Beside the control panel of a stir-fry machine, a cook's hands come near a turning pot. A fixed upright shield closes that corner and carries a small deflector behind it.

- Coordinates: x from the machine's left face, z from the ground. The shield's back lies at y 130.5.
- A 2 mm foot plate meets the back at x 526 to 528, up to z 1275. It is the only support.
- The deflector meets the back at z 1318, from x 450 to 525, and the edge that meets it must be hidden from the front.
- A flat column top lies at z 1225, to the right of x 528.
- Boxes are lifted in and out to the right of x 588. Stay left of x 580 and below z 1350.
- It bears the deflector, under 0.3 kg, and stray touches.
- Spatter, steam, daily wiping.
- One for each of 300 machines a year.

A flat plate does this job, so there is nothing to fold. It is 1.5 mm stainless 304, cut on the laser and tumbled to take the sharpness off every edge that a hand or a cloth meets.

It starts on the column top at z 1225, 38.5 mm wide, where it meets the foot plate along 50 mm of height for welding. Above z 1266 it widens to the left over the bay, as far as x 442. At the deflector's height its edge is at x 445.5, so the deflector's end is hidden by 4.5 mm. The top at z 1335 stands 17 mm above the deflector's underside.

The top right corner is the one that hands and boxes pass, and it is rounded to a 62 mm radius. The two corners on the bay side have 8 mm.

CAD program (CadQuery, mm):

```python
"""Guard."""

import cadquery as cq

STIFF = 1.5
TOP_Z = 1225
BAY_RIGHT = 528
GUARD_Y = 129
GUARD_EDGE = [(BAY_RIGHT - STIFF, TOP_Z), (565, TOP_Z), (565, 1335), (454, 1335), (439, 1305), (BAY_RIGHT - STIFF, 1266)]
GUARD_CROWN = 62


guard = (
    cq.Workplane("XZ", origin=(0, GUARD_Y + STIFF, 0))
    .polyline(GUARD_EDGE)
    .close()
    .extrude(STIFF)
)
guard = guard.edges("|Y").edges(">Z").edges(">X").fillet(GUARD_CROWN)
guard = guard.edges("|Y").sort(lambda e: e.Center().x)[:2].fillet(8)

result = guard
```
